When a breaker trips, its cradle lets go of the toggle. Origin is the cradle's pivot, latched; y toward the supply, z forward, in mm.

- Pivot: a 4 mm pin.
- Toggle links: on a 4 mm collar at y = −13.7, z = 16, with 1.7 between them. They push the cradle forward.
- Toggle's knee: a 5 mm collar between the same links, 24.4 from their pin on the cradle. As the toggle folds, it swings toward the load behind the cradle, at reset as far as y = −20.2, z = −8.8, and must not touch it.
- Latch: its lip ends at y = −28.4 and holds the cradle down at z = 3.5, with an estimated 32 N, still to be tested. Once released, the cradle rises 16.5°. The latch must stay pushed aside until reset.
- Fixed stop pin: 4 in diameter, at y = −0.9, z = 8; it ends that rise.
- Reset pin: 3 in diameter, on the handle, swinging at radius 25.4 about y = −14.5, z = −5.5. With the handle at OFF its centre is at y = −8.2, z = 19.1. Moving on toward the load, it must press the cradle 4° below the latched position.

Everything is greased. Quantity: 100,000 a year, each for 5,000 operations.

Every contact on the cradle lies in one plane, so it is a flat blank of 1.5 mm steel. That leaves 0.1 mm a side between the links. Latch, stop pin and reset pin all slide or strike on its edges, so it is C45 hardened to 45 HRC, with a phosphate coat.

The step reaches 0.9 mm under the latch's lip. Less its 0.3 mm corner radius, the bearing area is 0.6 × 1.5 = 0.9 mm², so 32 N gives 36 MPa.

Below the step the edge follows an arc about the pivot, longer than the 16.5° rise. After a trip the lip rests on this arc and cannot return until the step is pressed below it again.

A hollow of 2.5 mm radius receives the stop pin. From there a straight ramp runs forward, leaning 21° toward the load end. The reset pin pushes on this ramp and turns the cradle down past the latch.

Both holes are 4.1 mm, for free movement on their 4 mm pins.

The model, in FreeCAD:

```python
"""Cradle. Its step lies under the latch's lip; after a trip the arc below the step holds the latch open. The ramp is greased.
Drawn latched, with the pivot at y = 19.5, z = 46.5 instead of at the origin."""

from math import acos, degrees
import FreeCAD as App
import Part
from FreeCAD import Vector

WIDTH = 67
SIDE = WIDTH / 2
CRADLE_T = 1.5
STOUT_PIN = 4
PLAY = 0.1
LINK_PIN = Vector(0, 5.8, 62.5)
CRADLE_PIN = Vector(0, 19.5, 46.5)
STOP_PIN = Vector(0, 18.6, 54.5)
LIP_Y = -8.9
LIP_Z = 50
LIP_BITE = 0.9
CROWN = 4.3
HUB = 4
RAMP = 21
TRIPPED = -16.5


def turned(point, angle, about=Vector(0, 0, 0)):
    return App.Rotation(Vector(1, 0, 0), angle).multVec(point - about) + about


def on_ramp(out, up):
    """A point beside the cradle's ramp, from where this meets the stop pin after a trip."""
    return turned(STOP_PIN, -TRIPPED, CRADLE_PIN) + turned(Vector(0, out - STOUT_PIN / 2, up), RAMP)


def outline(*rounds):
    """The face inside a line drawn anticlockwise round (centre, radius) circles; a negative radius is a hollow."""
    following = rounds[1:] + rounds[:1]
    runs = []
    for (a, ra), (b, rb) in zip(rounds, following):
        out = turned((b - a).normalize(), -degrees(acos((ra - rb) / (b - a).Length)))
        runs.append((a + out * ra, b + out * rb))
    edges = []
    for (start, end), (onward, _), (centre, r) in zip(runs, runs[1:] + runs[:1], following):
        middle = centre + turned((onward - end).normalize(), -90) * r
        edges.append(Part.LineSegment(start, end).toShape())
        edges.append(Part.Arc(end, middle, onward).toShape())
    return Part.Face(Part.Wire(edges))


def disc(centre, d):
    return Part.makeCylinder(d / 2, WIDTH, centre - Vector(SIDE, 0, 0), Vector(1, 0, 0))


step = Vector(0, LIP_Y - LIP_BITE + 0.3, LIP_Z - 0.3)
face = outline((CRADLE_PIN, HUB), (on_ramp(2.5, -0.3), -2.5), (on_ramp(-1, 14.1), 1), (LINK_PIN, CROWN),
               (Vector(0, LIP_Y + 3.1, LIP_Z + 4), 2), (Vector(0, LIP_Y + 0.6, LIP_Z + 0.3), -0.3), (step, 0.3),
               (turned(step, 10, CRADLE_PIN) - Vector(0, 0.5, 0), 0.3),
               (turned(step, 20, CRADLE_PIN) + Vector(0, 1.2, 0), 1.5), (Vector(0, 3.5, 46.5), -5))
cradle = face.translated(Vector(-CRADLE_T / 2, 0, 0)).extrude(Vector(CRADLE_T, 0, 0))
cradle = cradle.common(disc(CRADLE_PIN, 2 * (step - CRADLE_PIN).Length + 0.62))
for pin in (CRADLE_PIN, LINK_PIN):
    cradle = cradle.cut(disc(pin, STOUT_PIN + PLAY))

result = cradle
Part.show(result)
```
